The front of a robot vacuum's charging dock must look black and closed but let infrared homing beams out between 59 and 79 mm above the floor. The dock's tower is a slot shape, 188 × 83 mm with round ends at a height of 130 mm, and widens downward by 1° on every side; its shell leaves an opening from 55 to 130 mm high that takes in everything more than 5 mm ahead of the tower's middle at the top and 5.7 mm at the bottom, with 4 mm radii at the lower rear corners. Round the sides and bottom of the opening runs a ledge, 3 mm wide, 2.2 mm below the outer surface, and a flat lid closes the top at 130 mm. A 3.4 kg robot may nudge it at 0.3 m/s; 200,000 a year.

Beams and looks both ask for a plastic that is black to the eye and clear to infrared. Polycarbonate can be coloured that way, and it takes the robot's nudge of ½ × 3.4 × 0.3² = 0.15 J without cracking.

One curved pane covers the front and the fore part of both round ends, so no joint crosses the beams. It is 2.2 mm thick, the depth of the ledge, which brings its face flush with the shell. At the sides and bottom it is 0.1 mm smaller than the opening, and it laps the ledge by 2.9 mm for the cement; screw heads would spoil the closed front.

The faces keep the tower's 1° lean, which also serves as draft. The rear edges lean slightly too, 0.7 mm over their height. The lower rear corners follow the shell's 4 mm radius. The upper ones are square, because the opening runs square up to the lid: a 3 mm radius there would leave a notch 3 mm wide and high at each corner, in which the shell's white ledge would show. It is moulded from a polished cavity, with a slide for the rear edges.

The part in OpenSCAD (millimetres):

```openscad
// Dock window.

$fn = 360;
eps = 0.01;

WALL = 2.2;
GLUE_GAP = 0.1;
DOCK_W = 188;
DOCK_D = 83;
DOCK_H = 132;
DOCK_LEAN = 1;
DOCK_WINDOW_Z = 55;
DOCK_WINDOW_Y = -5;
DOCK_FOOT = 2.8;

DOCK_RIM = DOCK_H - 2;

function tower_radius(inset, z) = DOCK_D / 2 + (DOCK_RIM - z) * tan(DOCK_LEAN) - inset;

// The dock's leaning side, or a surface that far inside it.
module tower(inset, z0, z1) {
    hull()
        for (side = [-1, 1])
            translate([side * (DOCK_W - DOCK_D) / 2, 0, z0])
                cylinder(h = z1 - z0, r1 = tower_radius(inset, z0), r2 = tower_radius(inset, z1));
}

module dock_window_cut(inset = 0) {
    y = DOCK_WINDOW_Y - inset;
    z = DOCK_WINDOW_Z + inset;
    top = DOCK_RIM + 1;
    r = 4;  // lower corner
    slope = atan2(top - z, 0.7);
    centre = [y - 0.7 - r * tan(slope / 2), z + r];
    steps = 32;

    // sketched in y and z
    rotate([90, 0, 90])
        linear_extrude(height = 220, center = true)
            polygon(concat(
                [[-60, z]],
                [for (i = [0:steps])
                    let (a = -90 + slope * i / steps)
                    centre + r * [cos(a), sin(a)]],
                [[y, top], [-60, top]]
            ));
}

intersection() {
    difference() {
        tower(0, DOCK_FOOT, DOCK_RIM);
        tower(WALL, DOCK_FOOT - eps, DOCK_RIM + eps);
    }
    dock_window_cut(GLUE_GAP);  // square up to the lid, like the opening
}
```
